The hollow upper arm of a painting robot has a round service opening at its shoulder end, closed by a flat aluminium cover 3 mm thick. Please design the seal between them.

All sizes are from the opening's centre. The arm's milled rim runs from radius 73.1 to radius 86. The cover's radius is 85.5. Eight M4 screws on a 159 mm circle hold it, the first 22.5° from the arm's centre line. The cover is meant to stand 0.8 mm off the rim when tight.

Cables and a grease plug lie inside. Outside there is water-based paint mist, and water jets at wash-down (IP65). The cover comes off now and then for greasing, and the seal should come away whole. We need 300 a year.

Grease on one side and water on the other point to NBR. A 1 mm sheet squeezed to 0.8 gives 20 % compression, modest enough for a 3 mm cover whose screws are 61 mm apart, if the rubber is soft: 50 Shore A.

The ring fills the rim: radius 85.5 outside, level with the cover, and 73 inside, level with the opening. Water could creep along a screw, so what counts is the rubber left inside the holes. With 4.5 mm holes it is 79.5 − 2.25 − 73 = 4.25 mm, and 3.75 mm remain outside them. Both are wide enough to handle without tearing.

The ring is cut from sheet by laser, outline and holes in one pass, so it needs no tool. Its eight holes hold it in place while the cover goes on.

The model, in FreeCAD:

```python
"""Arm gasket."""

import math
import FreeCAD as App
import Part
from FreeCAD import Vector

GASKET = 1
CLEARANCE = {3: 3.4, 4: 4.5, 5: 5.5, 6: 6.6, 8: 9, 10: 11}
ARM_HUBS = (86, 62)
HUB_ROOMS = (73, 52)
HUB_SCREWS = ((159, 8, 4), (114, 6, 4))


def polar(r, angle):
    return r * math.cos(math.radians(angle)), r * math.sin(math.radians(angle))


def circle_of(bolts, start=None):
    """Spots on a bolt circle (diameter, count, screw), half a step off the x axis unless a start is given."""
    step = 360 / bolts[1]
    return [polar(bolts[0] / 2, (step / 2 if start is None else start) + k * step) for k in range(bolts[1])]


def round_cover(r, bolts, thick, opening=0):
    """A cover, or with an opening its gasket, which keeps at least 2 of rubber inside the screw holes."""
    spots = circle_of(bolts)
    cuts = [Part.makeCylinder(CLEARANCE[bolts[2]] / 2, thick, Vector(x, y, 0)) for x, y in spots]
    if opening:
        cuts.append(Part.makeCylinder(min(opening, (bolts[0] - CLEARANCE[bolts[2]]) / 2 - 2), thick))
    return Part.makeCylinder(r, thick).cut(cuts)


def make_arm_gasket():
    return round_cover(ARM_HUBS[0] - 0.5, HUB_SCREWS[0], GASKET, HUB_ROOMS[0])


result = make_arm_gasket()
Part.show(result)
```
